Two fins on opposite sides of an underwater vehicle must turn as one, though a 12 mm propeller shaft crosses their common axis. Design the piece that joins them. Datum: where the axes cross.

- Fin stocks: 9.98 mm ends from 20 to 32 mm out on each side, then an 11.94 mm shoulder. An M4 thread crosses each at 26 mm, along the hull. M4 x 16 cap screws go in from forward.
- Link: pivots on an M4 shoulder screw 42 mm from the fin axis, its seat 32 mm out along that axis. At rest that arm lies 45° to the hull line, pointing forward on one pair and aft on the other.
- Swing: ±15°. Room: a 130 mm bore. The other pair crosses at the same datum, a quarter turn round the shaft, with its own stocks and a second yoke of this kind.

A knocked fin sends 15 N m of bending from stock to stock; the link pushes with up to 240 N. Seawater. Twelve a year, two per vehicle.

A straight joint would run into the propeller shaft, so this one is a C: two legs hold the stocks, and a web 36 to 48 mm out passes beside the shaft. At the end of the swing, with the arm at 30°, the web's near corner is 36 sin 30° − 8 cos 30° = 11.1 mm from the shaft's axis. That leaves 5 mm clear. The other pair's yoke comes nearer. The short end of its leg reaches √(9² + 8²) = 12 mm toward this web, up to 32 mm out from the shaft's axis. With this arm at 60°, that is 12 cos 60° + 32 sin 60° = 33.7 mm along the arm, and the web starts at 36 mm, which leaves 2.3 mm.

The C is milled from titanium plate, 16 mm thick. With all 15 N m on the web's weaker way, 15,000 / (16 × 12² / 6) = 39 MPa, well under grade 2's 275 MPa, which leaves room for the holes in the legs. The inner corners have 8 mm radii.

Both 10 mm stock holes are reamed in line, which keeps the two stocks on one axis. The screw holes lie at 45° to the arm, which puts them along the hull. Each has a sunk seat at both ends, so one part serves with the arm forward or aft. The link's M4 thread is in the web's end face, so the web is the tiller too.

The part in build123d (millimetres):

```python
"""Yoke. Joins two stocks round the propeller shaft, and is their tiller.

The origin is where the axes cross. z is the fins' axis; x, called FWD here, runs along the arm, 45 degrees from the hull line at rest.
"""

import math
from typing import NamedTuple
from build123d import *

YOKE_T, YOKE_IN, YOKE_OUT, YOKE_TENON_R, ARM, ARM_ANGLE = 16, 20, 32, 5, 42, 45
PITCH = {3: 0.5, 4: 0.7, 5: 0.8, 6: 1, 8: 1.25, 10: 1.5, 12: 1.75}
FWD, AFT, PORT, STBD, UP, DOWN = (Vector(v) for v in ((1, 0, 0), (-1, 0, 0), (0, 1, 0), (0, -1, 0), (0, 0, 1), (0, 0, -1)))


def outline(*corners):
    """A closed profile; a corner's third figure is a chamfer, or a radius if negative."""
    with BuildSketch() as profile:
        Polygon(*(c[:2] for c in corners), align=None)
        for x, y, edge in (c for c in corners if len(c) == 3):
            corner = profile.vertices().sort_by_distance((x, y, 0))[0]
            chamfer(corner, edge) if edge > 0 else fillet(corner, -edge)
    return profile.sketch


class Bore(NamedTuple):
    """One hole: its mouth, its way, its drill and the depth of the full diameter, and what follows the drill."""

    at: Vector
    along: Vector
    d: float
    depth: float
    tap: float = 0
    tap_depth: float = 0
    pitch: float = 0
    sink: float = 0
    ream: bool = False
    flat: bool = False


def ways(points, along):
    return [(Vector(p), along) for p in points] if along else points


def drilled(points, along, d, depth, **more):
    return [Bore(p, way, d, depth, **more) for p, way in ways(points, along)]


def reamed(points, along, d, depth):
    return drilled(points, along, d, depth, ream=True)


def tapped(points, along, size, depth, pitch=None):
    """depth is the thread's; the drill goes two and a half pitches further."""
    pitch = pitch or PITCH[size]
    return drilled(points, along, round((size - pitch) * 20) / 20, depth + 2.5 * pitch, tap=size, tap_depth=depth, pitch=pitch)


def drill(*groups):
    """Takes holes out of the part that is being built."""
    tools = []
    for h in (h for group in groups for h in group):
        r, lead = h.d / 2, min(h.d / 2, 2) if h.d < 20 else h.d / 2
        mouth = [(-lead, h.tap / 2), (h.tap_depth, h.tap / 2), (h.tap_depth, r)] if h.tap else [(-lead, r)]
        if h.sink:
            mouth = [(-1, h.sink / 2 + 1), (h.sink / 2 - r, r)]
        tip = h.depth + (0 if h.flat else r * math.tan(math.radians(31)))
        section = Face(Wire.make_polygon([(mouth[0][0], 0), *mouth, (h.depth, r), (tip, 0)]))
        tools.append(pointing(h.at, h.along) * Solid.revolve(section, 360, Axis.X))
    add(tools, mode=Mode.SUBTRACT)


def pointing(point, way, up=None):
    """The place that turns a piece's +x along way."""
    way = Vector(way).normalized()
    up = up or (UP if abs(way.Z) < 0.7 else FWD)
    return Plane(point, x_dir=way, z_dir=up - way * up.dot(way)).location


YOKE_SCREW_WAY, YOKE_SEAT, YOKE_SEAT_DEPTH = FWD.rotate(Axis.Z, -ARM_ANGLE), 8, 7
YOKE_SCREWS = [Vector(0, 0, side * (YOKE_IN + YOKE_OUT) / 2) for side in (1, -1)]
YOKE_HOLES = {
    "seats": drilled([(p + way * (YOKE_SEAT + YOKE_SEAT_DEPTH), -way) for p in YOKE_SCREWS for way in (YOKE_SCREW_WAY, -YOKE_SCREW_WAY)], None, 7.5, YOKE_SEAT_DEPTH, flat=True),
    "screws": drilled([p + YOKE_SCREW_WAY * YOKE_SEAT for p in YOKE_SCREWS], -YOKE_SCREW_WAY, 4.1, 2 * YOKE_SEAT + 1),
    "stocks": reamed([(0, 0, YOKE_OUT)], DOWN, 2 * YOKE_TENON_R, 2 * YOKE_OUT + 2),
    "link": tapped([(ARM, 0, YOKE_OUT)], DOWN, 4, 8.5),
}


def yoke_plan():
    web, back, toe = ARM - 6, ARM + 6, -9
    return Plane.XZ * outline(
        (toe, YOKE_IN, -2), (toe, YOKE_OUT, -2), (back, YOKE_OUT, -2), (back, -YOKE_OUT, -2), (toe, -YOKE_OUT, -2), (toe, -YOKE_IN, -2), (web, -YOKE_IN, -8), (web, YOKE_IN, -8))


with BuildPart() as yoke:
    extrude(yoke_plan(), YOKE_T / 2, both=True)
    for holes in YOKE_HOLES.values():
        drill(holes)

result = yoke.part
```
